- Front of a sealed sewer camera; carries its windows. Submerged, with 0.5 bar of gas behind it.
- Datum: lens axis; z forward. The ball-shaped housing (radius 48.5 about z 0, cut to ±22.3 high) ends at z 22.
- Housing threads: M2.5 at (±19.7, ±17.8) and (±39, 0), all inside the housing's seal.
- Lens hood: 25 × 19, reaching z 23.5.
- Four lamps at (±30.3, ±9.9), 10.2 across flats, to z 24.1.
- Six LEDs, 3 mm, at x 0 and ±8.7, y ±17.7, to z 26.9.
- Two lasers, 6 mm, at (±22.5, 0), to z 26. They are aimed already and must not be touched.
- Windows: 29.6 × 23.6 × 2 for the lens, 13.4 × 2 for lamps, 4 × 1 for LEDs and lasers. The lens window lies on a gasket 1 thick, pressed to 0.8.
- A guard on top takes two M2.5 screws at x ±4.35, z 27.2.
- 150 a year.

Twelve lights and a lens share one small face, so depth is what I have to work with. The plate is 9 mm thick, from z 22 to 31, and its rim continues the housing's ball.

Each light shines through a 90° cone that widens toward the front, from 11.2 to 19.6 mm at the lamps. The small windows seat from behind. Threads behind the lamp windows take retaining rings.

The lens window goes in from the front, on a ledge 1.9 mm wide round a 26 × 20 opening. A 2.5 mm recess holds its frame flush, so a scratched window can be changed without taking the face off.

Pockets of 7.2 mm keep the plate clear of the lasers. Every housing screw lies inside the main seal, so each hole has its own O-ring groove. The outer two screws sit 5 mm deep, because the ball falls away there.

It is 6061, with the ball turned on a stub, the rest milled, and hard-anodised.

CAD program (CadQuery, mm):

```python
"""Face plate."""

import math
import cadquery as cq

SIDES = (1, -1)
COARSE = {2: 0.4, 2.5: 0.45, 3: 0.5, 4: 0.7, 5: 0.8, 6: 1, 8: 1.25}  # ISO 261 pitches
CLEARANCE = {2: 2.2, 2.5: 2.7, 3: 3.4, 4: 4.5, 5: 5.5}  # ISO 273 holes
GROOVE = {0.6: (0.8, 0.45), 1: (1.3, 0.75), 1.5: (2, 1.15)}  # width and depth for each O-ring cord


def corners_of(x, y):
    return [(x, y), (-x, y), (-x, -y), (x, -y)]


BALL_R, HALF_HIGH, FACE, SEAM = 48.5, 22.3, 31, 22  # the housing is a slice of a ball; face and seam lie ahead of its centre
SEAM_BEVEL = 0.3  # on the face plate's rim, where it draws the seam
LAMPS, LAMP_CONE, LAMP_OPENING = corners_of(30.3, 9.9), 19.6, 11.2
LEDS, LED_CONE, LED_OPENING = [(8.7 * k, 17.7 * s) for s in SIDES for k in (-1, 0, 1)], 7.8, 3
LASER_X = 22.5
LASERS = [(s * LASER_X, 0) for s in SIDES]
FACE_SCREWS, FRAME_SCREWS = corners_of(19.7, 17.8), corners_of(17.5, 6.4)
EDGE_SCREWS = [(39, 0), (-39, 0)]
EDGE_SEAT = 5
TORX_SEAT = 5
FRAME, FRAME_R, FRAME_EAR, FRAME_NECK, FRAME_T, FRAME_GAP = (31.6, 26.4), 2.2, 2.9, 1.6, 2.5, 0.25
OPENING = (26, 20)
GUARD_SCREWS = [(s * 4.35, -27.2) for s in SIDES]
GLASS = (29.6, 23.6, 2)
GLASS_R = 1.6
GASKET_T = 0.8
LAMP_SEAT = 26.5
LAMP_GLASS = (13.4, 2)
LED_SEAT = 28.3
LED_GLASS = (4, 1)
LAMP_RING = (12.2, 14, 2)  # screwed in behind each lamp window
LASER_ROOM = 7.2


def tapped(body, d, depth, points):
    """Blind threaded holes, with the core drilled deeper than the thread."""
    pitch = COARSE[d]
    return (
        body.pushPoints(points).hole(d, depth)
        .pushPoints(points).hole(d - pitch, depth + 1.5 * pitch + 0.1)
    )


def panel(width, height, r, start, end):
    """A block with round corners between two heights."""
    return (
        cq.Workplane("XY", origin=(0, 0, start))
        .box(width, height, end - start, centered=(True, True, False))
        .edges("|Z").fillet(r)
    )


def ball_at(height):
    return math.sqrt(BALL_R ** 2 - height ** 2)


def frame_block(start, end, grow=0):
    """A rounded rectangle with four ears, hollowed round the lasers."""
    w, h = FRAME[0] / 2, FRAME[1] / 2
    ear_at, laser = cq.Vector(*FRAME_SCREWS[0]), cq.Vector(*LASERS[0])
    neck = cq.Vector(w + FRAME_NECK, ear_at.y + math.sqrt((FRAME_EAR + FRAME_NECK) ** 2 - (w + FRAME_NECK - ear_at.x) ** 2))

    def rim(toward):
        p = ear_at + (toward - ear_at).normalized() * (FRAME_EAR + grow)
        return (p.x, p.y)

    hollow = (laser - ear_at).Length - FRAME_EAR - grow
    return (
        cq.Workplane("XY", origin=(0, 0, start))
        .moveTo(0, 0)
        .lineTo(0, h + grow)
        .lineTo(w - FRAME_R, h + grow)
        .radiusArc((w + grow, h - FRAME_R), FRAME_R + grow)
        .lineTo(w + grow, neck.y)
        .radiusArc(rim(neck), grow - FRAME_NECK)
        .threePointArc(rim(ear_at + cq.Vector(1, 0)), rim(laser))
        .radiusArc((LASER_X - hollow, 0), -hollow)
        .close()
        .extrude(end - start)
        .mirror("XZ", union=True)
        .mirror("YZ", union=True)
    )


GLASS_SEAT = FACE - FRAME_T - GLASS[2] - GASKET_T
MIDDLE = (SEAM + FACE) / 2

face = (
    cq.Workplane("XZ")
    .moveTo(0, SEAM)
    .lineTo(ball_at(SEAM), SEAM)
    .threePointArc((ball_at(MIDDLE), MIDDLE), (ball_at(FACE), FACE))
    .lineTo(0, FACE)
    .close()
    .revolve(360, (0, 0, 0), (0, 1, 0))
    .intersect(cq.Workplane("XY").box(2 * BALL_R, 2 * HALF_HIGH, 2 * BALL_R))
    .faces("<Z").edges().chamfer(SEAM_BEVEL)
    .cut(frame_block(FACE - FRAME_T, FACE, FRAME_GAP))
    .cut(panel(GLASS[0] + 0.2, GLASS[1] + 0.2, GLASS_R + 0.1, GLASS_SEAT, FACE))
    .cut(panel(*OPENING, GLASS_R, SEAM, FACE))
)

# Holes from the front
face = (
    face.copyWorkplane(cq.Workplane("XY", origin=(0, 0, FACE)))
    .pushPoints(LAMPS).cskHole(LAMP_OPENING, LAMP_CONE, 90)
    .pushPoints(LEDS + LASERS).cskHole(LED_OPENING, LED_CONE, 90)
    .pushPoints(FACE_SCREWS).cskHole(CLEARANCE[2.5], TORX_SEAT, 90)
    .pushPoints(EDGE_SCREWS).hole(TORX_SEAT, EDGE_SEAT)
    .copyWorkplane(cq.Workplane("XY", origin=(0, 0, FACE - EDGE_SEAT)))
    .pushPoints(EDGE_SCREWS).cskHole(CLEARANCE[2.5], TORX_SEAT, 90)
)
face = tapped(face.copyWorkplane(cq.Workplane("XY", origin=(0, 0, FACE - FRAME_T))), 2.5, 4.3, FRAME_SCREWS)

# Holes from the seam
seam_plane = cq.Plane(origin=(0, 0, SEAM), xDir=(1, 0, 0), normal=(0, 0, -1))
face = (
    face.copyWorkplane(cq.Workplane(seam_plane))
    .pushPoints(LAMPS).hole(LAMP_GLASS[0] + 0.1, LAMP_SEAT - SEAM)
    .pushPoints(LAMPS).hole(LAMP_RING[1], LAMP_SEAT - LAMP_GLASS[1] - SEAM + 0.8)
    .pushPoints(LEDS + LASERS).hole(LED_GLASS[0] + 0.1, LED_SEAT - SEAM)
    .pushPoints(LASERS).cskHole(LASER_ROOM, LASER_ROOM + 0.6, 90, LED_SEAT - LED_GLASS[1] - SEAM)
    # these screws stand inside the face seal, so each has an O-ring
    .pushPoints(FACE_SCREWS + EDGE_SCREWS).hole(2.5 + 2 * GROOVE[0.6][0], GROOVE[0.6][1])
)

# Guard screws, from the back edge
back_plane = cq.Plane(origin=(0, HALF_HIGH, 0), xDir=(1, 0, 0), normal=(0, 1, 0))
face = tapped(face.copyWorkplane(cq.Workplane(back_plane)), 2.5, 5.8, GUARD_SCREWS)

result = face
```
